Three phase windings of a generator meet in one star point; this part joins them. 300 a year. Radii and angles are about the shaft axis.

- Three tails come radially inward at 0, 10 and 20°, all in one plane square to the shaft. Each is eight copper wires of 1.18 mm, stripped and laid four wide and two high, 4.8 x 2.4 mm.
- Up to 41 A a phase, continuously, in air of about 150 °C.
- The tails are joined to the part by torch. The coil ends, whose enamel must not burn, begin at radius 134; keep the joints at least 30 mm from them.
- The end plate's hub fills everything inside radius 78.
- The joint is wrapped in insulating tape afterwards, so no sharp corners.

Between the hub at 78 mm and the limit of 104 that the flame sets, there is room for a narrow arc. The link is a flat strip from radius 87 to 99, which puts 35 mm between joint and coil ends and 9 between link and hub.

ETP copper conducts very well and can be brazed to copper wire, with a short, neutral flame, as hydrogen makes it brittle. 12 x 1.9 mm gives 23 mm², against 8.75 mm² in a tail. 41 A is then 1.8 A/mm², so the link runs no hotter than the wires it joins.

The tails cross the whole 12 mm width, which gives each wire of the lower layer a long lap. The strip runs 3° past the outer tails, so that they lie fully on it. Its corners are rounded to 2 mm, to spare the tape. The edges of both faces, over which the tape is wrapped, are rounded to 0.3 mm all round, as the laser leaves them square, with a burr that can cut it. Between them the wires still have 11.4 mm of flat to lie on.

At 300 a year it is laser cut from sheet, then tumbled with ceramic chips until the burr is off and the edges are round to at least 0.3 mm, and washed clean for brazing. It stays flat, as all three tails lie in one plane.

CAD program (OpenSCAD, mm):

```openscad
// Star link. A bare strip. Each winding's tail is brazed across its whole width.

$fn = 360;

SLOTS = 72;
PHASES = 3;
SLOT_PITCH = 360 / SLOTS;
LINK_R = 93;
LINK_SHEET = 1.9;
LINK_WIDTH = 12;
LINK_PAST = 3;  // it runs 3 degrees past the outer tails
LINK_CORNER = 2;
LINK_ROUND = 0.3;  // edges of both faces, tumbled after the laser to spare the tape

function polar(r, angle) = [r * cos(angle), r * sin(angle)];

module sector(r0, r1, start, end) {
    intersection() {
        difference() {
            circle(r1);
            circle(r0);
        }
        polygon([[0, 0], for (a = [start, (start + end) / 2, end]) polar(2 * r1, a)]);
    }
}

LINK_EDGES = [LINK_R - LINK_WIDTH / 2, LINK_R + LINK_WIDTH / 2];
LINK_TAILS = [for (k = [0 : PHASES - 1]) 2 * k * SLOT_PITCH];

module link_outline() {
    offset(r = LINK_CORNER)
        offset(delta = -LINK_CORNER)
            sector(LINK_EDGES[0], LINK_EDGES[1], -LINK_PAST, LINK_TAILS[PHASES - 1] + LINK_PAST);
}

// The rounding of the edges is drawn in fine steps, as slabs that grow taller as they narrow
for (a = [0 : 15 : 90])
    translate([0, 0, LINK_ROUND * (1 - sin(a))])
        linear_extrude(height = LINK_SHEET - 2 * LINK_ROUND * (1 - sin(a)))
            offset(delta = -LINK_ROUND * (1 - cos(a)))
                link_outline();
```
